This is the arm of the left swing-out stabiliser on a glass-lifting cart. Datum is the pivot's centre, x outward along the arm, which lies level when in use. A 34 mm pivot sleeve passes through it and turns with it; the sleeve's top leans 3.5° toward the cart's front, which lies 44° clockwise from x seen from above. The arm swings between lugs 72 mm apart. A 16 mm lock pin, parallel to the sleeve, passes through it at x = 55. At x = 540 a castor post of 60 mm square tube, 8 mm wall, goes straight down from the arm's axis. If the castor catches a sill it pushes up with 8.7 kN. Outdoor use, 200 a year.

The sill load bends the arm most where the lock pin weakens it: 8.7 kN × 485 mm = 4.2 kN m. Square tube of 60 × 60 × 8 in S355 keeps a modulus of 17.5 cm³ beside the 16.4 mm lock hole, so the stress is about 240 MPa. The same section as the post lets the two meet in a plain 45° mitre, with the arm's top the longer side.

The arm is sawn, then drilled in a jig, because both pin holes are skewed. Seen from the arm they lean 3.5° toward the cart's front, not along the tube. That skew makes this a left-hand piece; turned over, it would not fit the right. The tube ends 30 mm behind the pivot. One M8 thread is tapped in the side wall near there.

The part in CadQuery (millimetres):

```python
"""Outrigger tube left."""

import math
import cadquery as cq


def polar(radius, angle, centre=(0, 0)):
    return centre[0] + radius * math.cos(math.radians(angle)), centre[1] + radius * math.sin(math.radians(angle))


outrigger_angle = 44
outrigger_tube = (60, 60, 8, 10)
castor_reach = 540
clevis_lean, clevis_in, pivot_sleeve_d = 3.5, 36, 34  # the pivot leans forward: the arm is level when out, and lifts its castor 55 when stowed
lock_reach = 55
lock_d = 16
arm_screw_at = (-18, -12)
lock_hole = lock_d + 0.4


def clevis(side):
    """An outrigger's leaning pivot, as seen from its arm."""
    turn = cq.Location((0, 0, 0), (0, 0, 1), -side * outrigger_angle)
    lean = cq.Location((0, 0, 0), (0, 1, 0), clevis_lean)
    return cq.Workplane(cq.Plane(turn * lean))


def mitred_tube(start, end):
    """Along x; the mitre passes through the axis at the end, with the top the longer side."""
    w, h, wall, radius = outrigger_tube
    length = end + h / 2 - start
    section = cq.Workplane("YZ", origin=(start, 0, 0))
    outside = section.rect(w, h).extrude(length).edges("|X").fillet(radius)
    inside = section.rect(w - 2 * wall, h - 2 * wall).extrude(length).edges("|X").fillet(radius - wall)
    mitre = (
        cq.Workplane("XZ")
        .polyline([(end - h, -h), (end + h, -h), (end + h, h)])
        .close()
        .extrude(w, both=True)
    )
    return outside.cut(inside).cut(mitre)


side = 1

pivot_hole = clevis(side).circle(pivot_sleeve_d / 2).extrude(clevis_in, both=True)
locking_hole = (
    clevis(side)
    .center(*polar(lock_reach, side * outrigger_angle))
    .circle(lock_hole / 2)
    .extrude(clevis_in, both=True)
)
arm_screw = (
    cq.Workplane("XZ", origin=(arm_screw_at[0], side * outrigger_tube[0] / 2, arm_screw_at[1]))
    .circle(8 / 2)
    .extrude(side * outrigger_tube[2])
)

result = (
    mitred_tube(-outrigger_tube[0] / 2, castor_reach)
    .cut(pivot_hole)
    .cut(locking_hole)
    .cut(arm_screw)
)
```
